A small servo in a robot's forearm drives the wrist by a toothed belt. It needs a mount that can be shifted to tension the belt, then locked.

Datum: the motor's axis at mid-adjustment. X runs along the belt.
- The motor has a 60 mm square flange, a 50 mm pilot 3 mm high, and four M4 screws on a 70 mm circle, at 45°. They come from the motor's side.
- The mount lies in a milled recess, 70 mm along X, 98 mm across and 5 mm deep, with 14 mm corners. Its floor has four M4 threads at ±14 mm along X and ±42 mm across, and between them an opening for the motor, 76 mm along X and 68 mm across. It runs 3 mm past each end of the recess, so the floor is two strips, 15 mm wide.
- The motor pulley runs 6 mm above the recess floor, on the side away from the motor.
- Belt pull on the shaft is about 120 N.

Adjustment needed: ±2 mm. 150 a year.

Depth is the tight limit: 5 mm of recess, with the pulley 1 mm above it. A flat S235 plate of 4.76 mm fits, and it still gives the motor's M4 screws nearly seven turns of thread. Aluminium of that thickness would hold the threads less well. The plate is laser-cut, tapped and zinc-plated.

It measures 64 × 97 mm. That leaves 3 mm at each end of the recess for the ±2 mm of travel, and 0.5 mm at each side to keep it square to the belt. The corners are rounded to 14 mm like the recess.

Four slots, 4.5 mm wide and 4 mm between end centres, take the locking screws. At 42 mm from the axis their heads stand well outside the belt. The middle hole is 50.4 mm, loose on the pilot, because belt tension and not this fit sets the motor's place.

CAD program (CadQuery, mm):

```python
"""Motor slide."""

import cadquery as cq

PLATE = 4.76

SERVO_60_PILOT = 50
SERVO_60_PCD = 70
SLIDE = (64, 97, 14)
SLIDE_SCREWS = (28, 84)
SLIDE_PLAY = 2
CLEARANCE = {4: 4.5}

width, height, radius = SLIDE

result = (
    cq.Workplane("XY")
    .box(width, height, PLATE, centered=(True, True, False))
    .edges("|Z")
    .fillet(radius)
    .faces(">Z")
    .workplane(origin=(0, 0, 0))
    .hole(SERVO_60_PILOT + 2 * 0.2)
    .rarray(*SLIDE_SCREWS, 2, 2)
    .slot2D(2 * SLIDE_PLAY + CLEARANCE[4], CLEARANCE[4])
    .cutThruAll()
    .polarArray(SERVO_60_PCD / 2, 45, 360, 4)
    .hole(4)
)
```
